Fixed to the wheel axle of a toy robot, this part takes the drive from a loose, sprung acetal gear and lets it slip at about 35 mN·m. Taking the gear's face as datum, the gear has six pockets 0.63 mm deep with 45 degree flanks, 1.86 mm wide at the mouth and from 2.15 to 4.1 mm radius, and its moulding scar may stand up round the bore; the axle steps down from 3 mm to a 2.4 mm seat 0.3 mm behind that face, with a knurl 0.1 mm proud. The housing leaves a 9 mm round room that ends 3.15 mm behind the face, the spring presses with 5.7 N, all runs in grease, and 100,000 are made a year.

The knurl strains the bore for the toy's whole life, and grease is always present, so I choose nylon, which bears both. The hub is moulded, 8 mm across and 3 mm long, which leaves 2.8 mm of wall round the seat. Its bore is only 0.04 mm under the 2.4 mm seat: the knurl carries the torque, not the squeeze.

Six face teeth, 0.6 mm high, enter the gear's pockets. They run from 2.4 to 3.85 mm radius, 0.25 mm short of the pocket at each end. At 35 mN·m each carries about 35 / 3.1 / 6 = 1.9 N.

The middle of the face is sunk by 0.3 mm. That clears the gear's scar and rests on the axle's shoulder, so pressing the hub home sets its position. A small countersink leads the bore onto the seat.

CAD program (CadQuery, mm):

```python
"""Clutch hub."""

import cadquery as cq

LEAD_IN = 0.3
SEAT_D = 2.4
CLUTCH_D = 8
CLUTCH_LONG = 3
DOGS = 6
DOG_HIGH = 0.6
DOG_FROM = 2.4
DOG_TO = 3.85


def dogs(grow, longer=0):
    """The clutch's face teeth on z = 0, with flanks of 45 degrees."""
    half, high, start = 0.3 + DOG_HIGH + grow, DOG_HIGH + grow, DOG_FROM - longer
    dog = (
        cq.Workplane("YZ")
        .workplane(offset=start)
        .polyline([(-half, 0), (half, 0), (half - high, high), (high - half, high)])
        .close()
        .extrude(DOG_TO + longer - start)
    )
    return [dog.rotate((0, 0, 0), (0, 0, 1), k * 360 / DOGS) for k in range(DOGS)]


HUB_RELIEF = 0.3  # the hub's middle is sunk clear of the scar of the gear's gate

bore = SEAT_D / 2 - 0.02
hub = (
    cq.Workplane("XZ")
    .polyline([
        (bore + 0.15, -HUB_RELIEF),
        (DOG_FROM - 0.35, -HUB_RELIEF),
        (DOG_FROM - 0.25, 0),
        (CLUTCH_D / 2, 0),
        (CLUTCH_D / 2 - 0.05, -CLUTCH_LONG),
        (bore, -CLUTCH_LONG),
        (bore, -HUB_RELIEF - LEAD_IN),
    ])
    .close()
    .revolve(360, (0, 0, 0), (0, 1, 0))
)
for dog in dogs(0):
    hub = hub.union(dog)

result = hub
```
